- Protects three motor leads where they cross the open duct of a small quadcopter, right under the propeller.
- The leads are 1.6 mm in diameter, side by side at 1.65 mm pitch, with their centres 1.6 mm above the frame.
- They lie along a flat spoke 9 mm wide. Measured from the motor's axis, a shrink sleeve ends at 17.9 mm and the duct ring begins at 42 mm. The leads must be free to bend aside before the ring.
- The blades pass about 14 mm above the spoke. Whatever stands on it blocks air.
- The spoke has no holes here, and none may be added.
- Load: downwash, grit and the odd twig.
- Quantity: 12,000 a year.

With no holes to use, the cover has to be stuck down, so its shape is a plain channel with two flat feet. Each foot is 1 mm wide and 20 mm long, which gives 40 mm² of bond. That bond is the weak point and wants a pull test.

Three leads side by side measure 4.9 mm. The channel is 5.2 mm wide at its feet and 2.6 mm high, which leaves 0.2 mm over the leads. With 1 mm walls the outside comes to 7.2 x 3.6 mm, so 0.9 mm of spoke shows on each side. The top edges are rounded to 1.4 mm for the air.

At 20 mm long it fits between sleeve and ring and leaves the leads room to turn. Both ends are open.

Polycarbonate takes knocks, and 1 mm is a wall that it fills. It is injection moulded, with 1° of draft on the sides inside and out.

The model, in CadQuery:

```python
"""Wire cover. x = 0 is its end toward the motor, 18.2 mm from the motor's axis, and +x runs out along the spoke; z = 0 is the spoke's top."""

import cadquery as cq

DRAFT = 1
COVER_L = 20
COVER_W = 7.2
COVER_H = 3.6
COVER_WALL = 1
COVER_R = 1.4


def bar(width, height, radius):
    section = (
        cq.Sketch()
        .push([(0, height / 2)])
        .trapezoid(width, height, 90 - DRAFT)
        .reset()
        .vertices(">Y")
        .fillet(radius)
    )
    return cq.Workplane("YZ").placeSketch(section).extrude(COVER_L)


cover = bar(COVER_W, COVER_H, COVER_R).cut(
    bar(COVER_W - 2 * COVER_WALL, COVER_H - COVER_WALL, COVER_R - COVER_WALL)
)

result = cover
```
